The lid closes the water tank of a window robot that works in every attitude. 50,000 a year.

Datum: front left corner of the tank's rim; X right, Y to the rear, Z up.

- Tank: ABS, 118 x 36 mm outside, R2.5 corners, 2 mm walls.
- Two wicks, 8 mm round, lie along Y at X 30.5 and 61.5, axes at Z −10, in saddles at Y 8 and 27. They must not lift out.
- Filler at (104, 19): a silicone stopper, 14 mm with a 14.6 mm bead, whose cap seats at Z 5. The robot's cover has an 18.6 mm hole there, underside at Z 3.5; a foam ring 25 mm across and 3 mm thick must keep spilt water out.
- Air comes in at (84, 21.5) through an 8 mm membrane patch.
- Chassis posts at (−5, 18) and (123, 18), tops at Z 0, take 2.9 mm screws that hold the tank down.
- Elsewhere the cover is at Z 4.5.
- The nozzle strip's flange reaches over the lid from X 4 to 88 and back to Y 9.4, underside at Z 2.8. The mist discs' leads, 0.9 mm thick, pass between it and the lid.

Since the robot hangs at any angle, the joint has to be tight all round. I make the lid in ABS like the tank and weld it. A tongue 1.5 mm deep fits inside the walls with 0.1 mm to spare and locates it. A flat lid on a flat rim has nothing to start the melt, and an ultrasonic weld could leak. So the underside has a pointed ridge 0.4 mm high and 0.8 mm wide at its foot, all round, 1 mm in from the tank's outer edge; it melts away in the weld.

The plate is 1.8 mm thick. It runs out at both ends into ears with 3.2 mm holes, which rest on the chassis posts, so the same piece holds the tank down.

Four fingers hang from the underside to Z −6.4. The wicks' tops are at −6, so each is pressed 0.4 mm into its saddle.

The filler neck is 18 mm outside and ends at Z 4.9, just below the stopper's cap. Its 14 mm bore squeezes the bead. Round it a shallow seat at Z 1.5 leaves the foam 2 mm under the cover, a squeeze of one third.

A 2 mm hole under the membrane lets air in. All features draw up or down, so the mould parts at the weld face without slides.

The model, in CadQuery:

```python
"""Tank lid, in the robot's coordinates: the brief's datum lies at (-46, -107.5, 38.5)."""

import math
import cadquery as cq

DRAFT = 1
CLEAR_D = 3.2
PLUG_AT = (58, -88.5)
PLUG_SEAT_Z = 43.5
FILLER_FLOOR, FILLER_GASKET, FILLER_GAP = 1.5, (25, 3), 2
FILLER_SEAT_Z = PLUG_SEAT_Z - FILLER_FLOOR - FILLER_GAP
NOZZLE_X = 15.5
NOZZLE_Z = 28.5
WICK_D = 8
BREATHER_AT = (38, -86)
TANK_X, TANK_Y, TANK_TOP, TANK_T, NECK_D = (-46, 72), (-107.5, -71.5), 38.5, 1.8, 14  # holds 60 ml
TANK_SCREWS = [(TANK_X[0] - 5, -89.5), (TANK_X[1] + 5, -89.5)]
WICK_SADDLES = [(x, y) for x in (-NOZZLE_X, NOZZLE_X) for y in (TANK_Y[0] + 8, TANK_Y[1] - 9)]


def level(z):
    return cq.Workplane("XY", origin=(0, 0, z))


def post(point, d, root, tip, angle=DRAFT):
    """Round boss or well, d across at the tip and drafted from the root."""
    high = abs(tip - root)
    return cq.Workplane(
        obj=cq.Solid.makeCone(
            d / 2 + high * math.tan(math.radians(angle)),
            d / 2,
            high,
            cq.Vector(*point, root),
            cq.Vector(0, 0, math.copysign(1, tip - root)),
        )
    )


def span(x0, x1, y0, y1, radius, amount, taper=0):
    """A rounded rectangle between its edges, extruded from the top of the tank."""
    outline = cq.Sketch().rect(x1 - x0, y1 - y0).vertices().fillet(radius)
    return (
        cq.Workplane("XY", origin=((x0 + x1) / 2, (y0 + y1) / 2, TANK_TOP))
        .placeSketch(outline)
        .extrude(amount, taper=taper)
    )


def tank_outline(grow, radius, amount, taper=0):
    return span(TANK_X[0] - grow, TANK_X[1] + grow, TANK_Y[0] - grow, TANK_Y[1] + grow, radius, amount, taper)


top = TANK_TOP + TANK_T
plate = tank_outline(0, 2.5, TANK_T).union(
    span(TANK_SCREWS[0][0] - 4, TANK_SCREWS[1][0] + 4, TANK_SCREWS[0][1] - 4, TANK_SCREWS[0][1] + 4, 3.9, TANK_T)
)

# tongue that locates the weld
tongue = tank_outline(-2.1, 1.6, -1.5).cut(tank_outline(-3.3, 0.6, -1.5))

# pointed ridge on the middle of the tank's rim, which starts the melt
ridge = tank_outline(-0.6, 1.9, -0.4, 42).cut(tank_outline(-1.4, 1.1, -0.4, -42))

# fingers that hold the wicks in their saddles
fingers = (
    level(TANK_TOP)
    .pushPoints(WICK_SADDLES)
    .rect(5, 1.4)
    .extrude(NOZZLE_Z + WICK_D / 2 - 0.4 - TANK_TOP, taper=DRAFT)
)

result = (
    plate.union(tongue)
    .union(ridge)
    .union(fingers)
    .copyWorkplane(level(top))
    .pushPoints([PLUG_AT])
    .hole(FILLER_GASKET[0] + 0.6, top - FILLER_SEAT_Z)
    .union(post(PLUG_AT, NECK_D + 4, FILLER_SEAT_Z, PLUG_SEAT_Z - 0.1))
    .cut(post(PLUG_AT, NECK_D, PLUG_SEAT_Z, TANK_TOP, 0.5))
    .copyWorkplane(level(top))
    .pushPoints(TANK_SCREWS)
    .hole(CLEAR_D, TANK_T)
    .copyWorkplane(level(top))
    .pushPoints([BREATHER_AT])
    .hole(2, TANK_T)
)
```
